The last pinion in a servo's train drives the output gear: 32 teeth, module 0.5, 20° pressure angle, shift -0.4, at 10.75 mm centres. At stall the output carries 1.27 N m. Heights are from the pinion's lower end. The output gear's face lies from 0.05 to 3.85 mm; a hardened steel wheel, 1.8 mm thick at its hub, is pressed on with its underside at 4.3 mm and brings in 0.48 N m; the gear below ends at -0.05 mm and a bush begins at 6.75 mm. It turns on a fixed 2 mm hardened pin, greased, at up to 264 rpm, and any slack on that pin is felt at the horn. We need 96,000 a year.

Centres of 10.75 mm at module 0.5 leave 11 teeth for the pinion. A shift of +0.4 avoids undercut and thickens the roots.

The tooth force is 1.27 N m / 8 mm = 159 N. Over 3.8 mm of face that is 84 MPa, or about 250 MPa with a tooth-form factor of 3, so the teeth are case-hardened 16MnCr5.

Above 4.3 mm the same teeth are turned down from 6.9 to 5.7 mm. The step seats the wheel, and the remaining teeth key it, so the press on their tips need be only 0.02 mm and leaves the bore free on its pin. This stub is left soft, since the wheel is hard.

The bore is reamed to 2.02 mm: 0.02 mm of play on the pin keeps the slack low and still leaves room for grease. At 6.6 mm long, the pinion has 0.2 mm of end play between its neighbours.

CAD program (build123d, mm):

```python
"""Third pinion."""

import math
from collections import namedtuple
from build123d import *

Teeth = namedtuple("Teeth", "module count shift backlash")  # backlash: what comes off each tooth, mostly the wheels'
PRESSURE_ANGLE, ROOT_ROUND = 20, 0.2  # degrees; height of the round root in modules
PINION_3 = Teeth(0.5, 11, 0.4, 0.01)
Z_WHEEL_3 = 29.45
Z_PINION_3 = 25.15
Pinion = namedtuple("Pinion", "teeth length stub_d stub_from stub_to pilot bore")
GEAR_3 = Pinion(PINION_3, 6.6, 5.7, Z_WHEEL_3 - Z_PINION_3, 6.6, 4.8, 2.02)  # the slowest runs closest on its pin, since its play shows at the horn
LEAD_IN = 0.15
BORE_LEAD = 0.2


def tip_d(t):
    return t.module * (t.count + 2 + 2 * t.shift)


def root_d(t):
    return t.module * (t.count - 2.5 + 2 * t.shift)


def half_tooth(t, r):
    """Half the angle that a tooth takes up at radius r, in radians."""
    involute = lambda a: math.tan(a) - a
    pressure, pitch_r = math.radians(PRESSURE_ANGLE), t.module * t.count / 2
    thick = t.module * (math.pi / 2 + 2 * t.shift * math.tan(pressure)) - t.backlash
    return thick / 2 / pitch_r + involute(pressure) - involute(math.acos(min(pitch_r * math.cos(pressure) / r, 1)))


def toothed(t, tip=None, root=None):
    """The outline of an involute gear with one tooth on +X."""
    top, foot = (tip or tip_d(t)) / 2, (root or root_d(t)) / 2
    heel = foot + ROOT_ROUND * t.module
    start = max(heel, t.module * t.count / 2 * math.cos(math.radians(PRESSURE_ANGLE)))
    radii = (start, (start + top) / 2, top)
    at = lambda r, a: Vector(r * math.cos(a), r * math.sin(a))
    pitch, low, edges = 2 * math.pi / t.count, half_tooth(t, start), []
    for a in (k * pitch for k in range(t.count)):
        rising, falling = ([at(r, a + side * half_tooth(t, r)) for r in radii] for side in (-1, 1))
        gap = [at(heel, a + low), at(foot, a + pitch / 2), at(heel, a + pitch - low)]
        edges += [Edge.make_three_point_arc(*arc) for arc in (rising, (rising[-1], at(top, a), falling[-1]), falling[::-1], gap)]
        if start > heel:
            edges += [Edge.make_line(at(heel, a - low), rising[0]), Edge.make_line(falling[0], gap[0])]
    return Face(Wire(edges))


def pinion_outline(p):
    """Radius and height along the outside of a pinion's blank, from its lower face to its upper."""
    tip, stub = tip_d(p.teeth) / 2, p.stub_d / 2
    if p.stub_from == 0:
        return [(stub - LEAD_IN, 0), (stub, LEAD_IN), (stub, p.stub_to), (tip, p.stub_to), (tip, p.length - LEAD_IN), (tip - LEAD_IN, p.length)]
    return [(tip - LEAD_IN, 0), (tip, LEAD_IN), (tip, p.stub_from), (stub, p.stub_from), (stub, p.length - LEAD_IN), (stub - LEAD_IN, p.length)]


p = GEAR_3

# A pinion with its stub
with BuildPart() as gear:
    with BuildSketch(Plane.XZ):
        bore = p.bore / 2
        Polygon((bore, BORE_LEAD), (bore + BORE_LEAD, 0), *pinion_outline(p), (bore + BORE_LEAD, p.length), (bore, p.length - BORE_LEAD), align=None)
    revolve(axis=Axis.Z)
    extrude(toothed(p.teeth, tip=tip_d(p.teeth) + 0.04), amount=p.length, mode=Mode.INTERSECT)

result = gear.part
```
